This cover protects a motor's encoder to IP65 and carries the feedback socket on top; 10,000 a year. It seats on a flat face, the datum, 80 mm across with an ear at each screw, round a 67.9 mm register 4 mm high, with four M4 threads on an 83 mm circle at 45° and a 2 mm rubber ring of 68.3 to 74.5 mm, to be squeezed by about 0.45 mm. The encoder is 48 mm across and ends 34.5 mm behind the datum, and its wires loop round it out to a 30 mm radius. The socket has a 38.1 mm square flange, M3 screws 29.4 mm apart each way, and a 28.5 mm body with solder cups that reach 9 mm below its flange; under the flange lies a 1 mm rubber gasket, squeezed to 0.8. The cover may reach 47 mm back, and the socket's seat may lie up to 60 mm above the axis.

A deep cup with a socket pad is a natural die-casting: A380, about 3 mm of wall, 1.5° of draft outside (0.8° on the pad), and one slide that cores the opening through the pad.

Length follows from the encoder. With a 3 mm end wall, 41 mm overall leaves 3.5 mm behind it. The hollow is never less than 32.5 mm in radius at the wires, clear of their loop.

At the mouth a 68 mm bore centres on the register. A recess, 77.2 mm across and 1.55 deep, squeezes the rubber by 0.45 mm, while the rim outside it seats on metal. Four ears take the screws.

The pad is 40.5 mm wide at the mouth, so that draft still leaves more than the flange's 38.1 at the far end. Its face is milled 52 mm above the axis, which leaves about 14 mm between solder cups and wire loop for the cores to bend upward. Four M3 threads go 7 mm deep.

The model, in OpenSCAD:

```openscad
// Encoder cover. z = 0 is the datum; z runs backward along the motor's axis, and y is up.

$fn = 96;
round_fn = 240; // for the large diameters
eps = 0.01;

M4_HOLE = 4.5;
STOCK = 0.5; // left on the castings for machining
PLATFORM_D = 80; // the flat face that carries the cover
REGISTER_D = 68;
SQUEEZED = 1.55;
COVER_L = 41;
COVER_D = 74; // at its flange; draft takes it to 72 at the end
COVER_WALL = 3;
COVER_FLANGE = 3.5;
COVER_BORE_L = 4.5;
COVER_PCD = 83;
EAR_D = 10;
EAR_FILLET = 2;
GASKET_RECESS_D = 77.2; // outside it the cover seats on metal
PAD_W = 40.5;
PAD_H = 52; // above the axis
SHELL_ROOM = [33, 23]; // a cross between four corner posts, under the receptacle
SHELL_FILLET = 2;
SHELL_HOLES = 29.4;
SHELL_THREAD = 7; // depth of the M3 threads under it

function lean(depth, angle) = depth * tan(angle);

COVER_SCREWS = [for (i = [0:3]) 45 + 90 * i]; // angles on the pitch circle
SHELL_SCREWS = [for (p = [[1, 1], [-1, 1], [-1, -1], [1, -1]]) p * SHELL_HOLES / 2];

function xy(p) = [p[0], p[1]];
function unit(v) = v / norm(v);

// The arc that rounds corner p, between its neighbours a and b, counterclockwise.
function rounded(a, p, b, r, steps = 24) =
    let (
        u = unit(a - p),
        v = unit(b - p),
        half = acos(u * v) / 2,
        centre = p + unit(u + v) * r / sin(half),
        start = atan2(u[0], -u[1])
    )
    [for (i = [0:steps])
        let (t = start + (180 - 2 * half) * i / steps)
        centre + r * [cos(t), sin(t)]];

// A solid of revolution about z, from corners [r, z] or [r, z, fillet].
module revolved(points, fn = round_fn) {
    rotate_extrude($fn = fn)
        polygon([for (i = [0:len(points) - 1])
            each len(points[i]) == 3
                ? rounded(xy(points[i - 1]), xy(points[i]), xy(points[i + 1]), points[i][2])
                : [points[i]]]);
}

// A round post whose wall leans in by the angle.
module drafted_post(r, height, angle) {
    cylinder(h = height, r1 = r, r2 = r - lean(height, angle));
}

// The cutter for an inner fillet between walls that lean in by the angle.
module drafted_fillet(r, height, angle) {
    translate([0, 0, -eps])
        cylinder(h = height + 2 * eps, r1 = r - lean(eps, angle), r2 = r + lean(height + eps, angle));
}

// A block on z = 0, centred, whose walls lean in by the angle.
module drafted_block(size, height, angle) {
    inset = 2 * lean(height, angle);
    linear_extrude(height, scale = [(size[0] - inset) / size[0], (size[1] - inset) / size[1]])
        square(size, center = true);
}

// The round flange of the encoder cover with its four ears.
module cover_flange(height, angle) {
    ear = COVER_PCD / 2;
    reach = PLATFORM_D / 2 + EAR_FILLET;
    turn = acos((reach * reach + ear * ear - pow(EAR_D / 2 + EAR_FILLET, 2)) / (2 * reach * ear));
    fillet_at = reach * [cos(turn), sin(turn)];

    drafted_post(PLATFORM_D / 2, height, angle, $fn = round_fn);
    for (a = COVER_SCREWS) rotate(a) {
        translate([ear, 0, 0]) drafted_post(EAR_D / 2, height, angle);
        difference() {
            linear_extrude(height)
                polygon([[0, 0], [fillet_at[0], -fillet_at[1]], [ear, 0], fillet_at]);
            for (s = [-1, 1])
                translate([fillet_at[0], s * fillet_at[1], 0])
                    drafted_fillet(EAR_FILLET, height, angle);
        }
    }
}

// The room for the leads under a receptacle.
module shell_room(height, angle) {
    for (size = [SHELL_ROOM, [SHELL_ROOM[1], SHELL_ROOM[0]]])
        hull()
            for (x = [-1, 1], y = [-1, 1])
                translate([x * (size[0] / 2 - SHELL_FILLET), y * (size[1] / 2 - SHELL_FILLET), 0])
                    drafted_post(SHELL_FILLET, height, angle);

    // inner corners of the cross
    corner = SHELL_ROOM[1] / 2 + SHELL_FILLET;
    difference() {
        linear_extrude(height) square(2 * corner, center = true);
        for (x = [-1, 1], y = [-1, 1])
            translate([x * corner, y * corner, 0])
                drafted_fillet(SHELL_FILLET, height, angle);
    }
}

COVER_BORE = [
    [GASKET_RECESS_D / 2, -STOCK],
    [GASKET_RECESS_D / 2, SQUEEZED],
    [REGISTER_D / 2 + 0.4, SQUEEZED],
    [REGISTER_D / 2, SQUEEZED + 0.4],
    [REGISTER_D / 2, COVER_BORE_L]
];

// A blind thread from z = 0 down, at its major diameter, with the drilled hole beneath.
module tapped_hole(d, pitch, depth) {
    core = (d - pitch) / 2;
    drilled = depth + 2 * pitch;
    revolved([
        [0, eps], [d / 2, eps], [d / 2, -depth], [core, -depth],
        [core, -drilled], [0, -drilled - lean(core, 20)]
    ], fn = $fn);
}

// The hollow of the cover.
module cover_room() {
    inner = REGISTER_D / 2 - 0.3;
    end = COVER_L - COVER_WALL;
    recess = GASKET_RECESS_D / 2 - STOCK;
    revolved([
        [0, -STOCK], [recess, -STOCK], [recess - 0.2, SQUEEZED - STOCK], [inner, SQUEEZED - STOCK],
        [inner - lean(COVER_L, 1.6), end, 1.5], [0, end]
    ]);
}

// A slide cores it through the cover's pad.
module harness_way() {
    translate([0, PAD_H + 1, COVER_L / 2])
        rotate([90, 0, 0])
            shell_room(PAD_H / 2 + 1, 1.9);
}

module cover_casting() {
    outer = COVER_D / 2;
    revolved([[0, -STOCK], [outer, -STOCK], [outer - lean(COVER_L, 1.5), COVER_L, 1.2], [0, COVER_L]]);
    translate([0, 0, -STOCK]) {
        cover_flange(COVER_FLANGE + STOCK, 3);
        // pad of the feedback receptacle
        translate([0, (PAD_H + 0.9) / 2, 0])
            drafted_block([PAD_W, PAD_H + 0.9], COVER_L + STOCK, 0.8);
    }
}

difference() {
    // the casting, faced at the flange and on the pad
    intersection() {
        cover_casting();
        translate([-COVER_D, -COVER_D, 0])
            cube([2 * COVER_D, COVER_D + PAD_H, COVER_L + 1]);
    }
    cover_room();
    harness_way();
    revolved([[0, -STOCK], each COVER_BORE, [0, COVER_BORE_L]]);
    for (a = COVER_SCREWS)
        rotate(a) translate([COVER_PCD / 2, 0, -1])
            cylinder(h = COVER_FLANGE + 2, d = M4_HOLE);
    translate([0, PAD_H, COVER_L / 2])
        rotate([-90, 0, 0])
            for (p = SHELL_SCREWS)
                translate(p) tapped_hole(3, 0.5, SHELL_THREAD);
}
```
